A latch lever on a hopper must fall shut whenever the driver lets go of the cable. Design the spring that closes it.

From the axis of the lever's 24 mm pin:
- the spring sits round the pin, in a 77 mm gap between two fixed brackets;
- it can push against the base's rear upper corner, rounded to 16 mm, whose faces are 36 mm below and 35 mm behind;
- it must press forward on the rear edge of the latch hook, 72 mm behind the axis. The hook is 10 mm thick, and its near face is 13 mm beyond the nearer bracket's inner face.

The lever needs at least 8 Nm toward shut in the closed position, and is pulled open by 30 degrees against the spring at each dump. Rain and dirt get in. One per hopper, 600 a year.

I coil 6 mm spring wire on a 40 mm mean diameter: an index of 6.7, easy to wind. The bore is 34 mm, so the coil can tighten without gripping the pin. About 8.2 turns at 7.5 mm pitch take 67 mm of the 77 mm gap, and the open pitch lets dirt fall through.

That gives about 213 Nmm a degree. Wound up 58 degrees at fitting, it closes with 12 Nm, less what rubbing on the pin takes. At full pull, 88 degrees, the wire sees about 1000 MPa, so it must be a high-strength spring grade, stress-relieved after coiling.

One leg lies straight against the base's corner. The other runs out behind the hook and turns sideways across its rear edge, so neither end needs a hole or a clip. Opening the lever winds the coil tighter, the right way to load it. The wire is zinc-coated and baked against embrittlement.

The program draws the spring slack, as the spring maker coils it. With the lever shut, its legs point 55 degrees apart; coiled to that shape it would close with 0 Nm, not the 8 Nm needed. So the arm is turned back 58 degrees against the winding, and the slack legs point 113 degrees apart.

The part in FreeCAD (millimetres):

```python
"""Torsion spring, drawn slack, as it is coiled; fitted with the lever shut, it is wound up 58 degrees.
z runs along the pin's axis toward the hook, from the middle of the foot's wire, 6 mm inside the farther bracket.
The foot runs along y, which points rearward and 25 degrees down once fitted."""

import FreeCAD as App
import Part
from FreeCAD import Vector
from math import asin, atan2, cos, degrees, radians, sin, sqrt

MEMBER_T = 6.35
MEMBER_R = 9.5
MEMBER_BEND = MEMBER_T + MEMBER_R
PIVOT_BACK = 35
PIVOT_RISE = 36
HOOK_BACK = 72
WIRE_D = 6
COIL_R = 20
COIL_PITCH = 7.5
COILS = 8
PRELOAD = 58  # degrees from the slack shape to the fitted one, lever shut
FOOT_LEG, ARM_ANGLE, ARM_BEND_R, ARM_TAIL = 56, 30, 13, 26
CORNER = Vector(PIVOT_BACK - MEMBER_BEND, -PIVOT_RISE - MEMBER_BEND, 0)
FOOT_ANGLE = degrees(atan2(CORNER.y, CORNER.x) + asin((COIL_R + MEMBER_BEND + WIRE_D / 2) / CORNER.Length))
COIL_ANGLE = 360 * COILS + 180 + FOOT_ANGLE - ARM_ANGLE - PRELOAD  # ARM_ANGLE is the fitted arm's
ARM_LEG = (HOOK_BACK + WIRE_D / 2 + COIL_R * sin(radians(ARM_ANGLE))) / cos(radians(ARM_ANGLE)) - ARM_BEND_R


def blend(start, end, start_tangent, end_tangent):
    curve = Part.BSplineCurve()
    curve.interpolate(Points=[start, end], InitialTangent=start_tangent, FinalTangent=end_tangent)
    return curve.toShape()


def spring_path():
    ahead = Vector(-sin(radians(COIL_ANGLE)), -cos(radians(COIL_ANGLE)), 0)
    up = Vector(0, 0, 1)
    coil = Part.makeHelix(COIL_PITCH, COIL_PITCH * COIL_ANGLE / 360, COIL_R, 0, True).Edges[0]
    start, end = coil.valueAt(coil.FirstParameter), coil.valueAt(coil.LastParameter)

    foot_end = start + Vector(0, WIRE_D, 0)
    foot = Part.LineSegment(start + Vector(0, FOOT_LEG, 0), foot_end).toShape()
    foot_blend = blend(foot_end, start, Vector(0, -1, 0), coil.tangentAt(coil.FirstParameter))

    arm_start, arm_end = end + ahead * WIRE_D, end + ahead * ARM_LEG
    arm_blend = blend(end, arm_start, coil.tangentAt(coil.LastParameter), ahead)
    arm = Part.LineSegment(arm_start, arm_end).toShape()

    hook_end = arm_end + (ahead + up) * ARM_BEND_R
    hook_middle = arm_end + up * ARM_BEND_R + (ahead - up) * (ARM_BEND_R / sqrt(2))
    hook = Part.Arc(arm_end, hook_middle, hook_end).toShape()
    tail = Part.LineSegment(hook_end, hook_end + up * ARM_TAIL).toShape()
    return Part.Wire([foot, foot_blend, coil, arm_blend, arm, hook, tail])


profile = Part.Wire([Part.makeCircle(WIRE_D / 2, Vector(COIL_R, FOOT_LEG, 0), Vector(0, -1, 0))])
spring = spring_path().makePipeShell([profile], True, False)

result = spring
Part.show(result)
```
